The head of a small robot lifts its nozzle with an air cylinder. This part holds the cylinder and its guide off an upright back plate, 8 mm thick and 98 mm wide. All axes are vertical and 26 mm in front of that plate; x is from its centre line.

- Cylinder at x = -24, standing nose down on the part. The nose is M10 x 1 and 8 mm long; its nut is 4 mm high and 14 mm across flats.
- Guide bush at x = 4, standing on top: oval flange, two M3 screws 24 mm apart front to back. An 8 mm rod runs down through it.
- Shock absorber above, at x = 25, set with a screwdriver from below.
- A vacuum fitting, 11 mm wide, moves up and down at x = -55.
- Push or pull up to 100 N.
- 100 needed yearly.

Everything stands on one level, so a flat shelf will do, milled from 6061 bar: 96 x 43 x 8 mm. Its left end stops at x = -48, clear of the moving fitting.

The cylinder's nose is only 8 mm long and must also take a 4 mm nut. I recess the underside by 4 mm, so the nose passes through 4 mm of metal and the nut ends flush. The recess is 21 mm wide to let a socket spanner in.

The guide rod gets a 9 mm hole with two M3 threads beside it, and a 4.5 mm hole lets the screwdriver through to the absorber.

Three M4 screws come through the back plate into the rear edge. With 100 N at 26 mm, the shelf levers on its edge, 4 mm from the screws: 2,600 / 4 = 650 N. The cylinder stands between the two left screws, which take nearly all of it, up to about 400 N in one.

The part in CadQuery (millimetres):

```python
"""Cylinder shelf."""

import cadquery as cq

PITCH = {2: 0.4, 3: 0.5, 4: 0.7, 5: 0.8, 6: 1.0}  # ISO 261 coarse
CLEARANCE = {2: 2.4, 3: 3.4, 4: 4.5, 5: 5.5, 6: 6.6}  # ISO 273 medium
TOOL_OUT = 26  # from the back plate to the line of nozzle, cylinder, rod and stop
CYLINDER_X = -24
ROD_X = 4
STOP_X = 25
HEAD_T = 8  # the shelf's thickness
SHELF_W = 96
SHELF_D = 43
SHELF_SCREWS = (-36, -10, 32)
CYLINDER_NOSE = 10
NOSE_NUT_H, NOSE_NUT_ROOM = 4, 21  # the nut lies in a recess that takes a socket spanner
ROD_D = 8
BUSH_HOLES = 24


def tapped(body, plane, points, m, depth):
    """A blind thread; the tap drill goes two pitches deeper."""
    return (
        body.copyWorkplane(plane)
        .pushPoints(points)
        .cboreHole(m - PITCH[m], m, depth, depth + 2 * PITCH[m])
    )


shelf = (
    cq.Workplane("XY", origin=(0, TOOL_OUT - SHELF_D, 0))
    .box(SHELF_W, SHELF_D, HEAD_T, centered=(True, False, False))
    .edges("|Z and <Y")
    .chamfer(2)
)
shelf = (
    shelf.copyWorkplane(cq.Workplane("XY", origin=(CYLINDER_X, 0, 0)))
    .circle(NOSE_NUT_ROOM / 2)
    .cutBlind(NOSE_NUT_H)
)
shelf = (
    shelf.copyWorkplane(cq.Workplane("XY", origin=(0, 0, HEAD_T)))
    .pushPoints([(CYLINDER_X, 0)])
    .hole(CYLINDER_NOSE + 0.5)
    .pushPoints([(STOP_X, 0)])  # for the driver that sets the shock absorber
    .hole(CLEARANCE[4])
    .pushPoints([(ROD_X, 0)])
    .hole(ROD_D + 1)
    .pushPoints([(ROD_X, -BUSH_HOLES / 2), (ROD_X, BUSH_HOLES / 2)])
    .hole(3)
)
rear = cq.Workplane("ZX", origin=(0, TOOL_OUT, HEAD_T / 2))
shelf = tapped(shelf, rear, [(0, x) for x in SHELF_SCREWS], 4, 9.5)

result = shelf
```
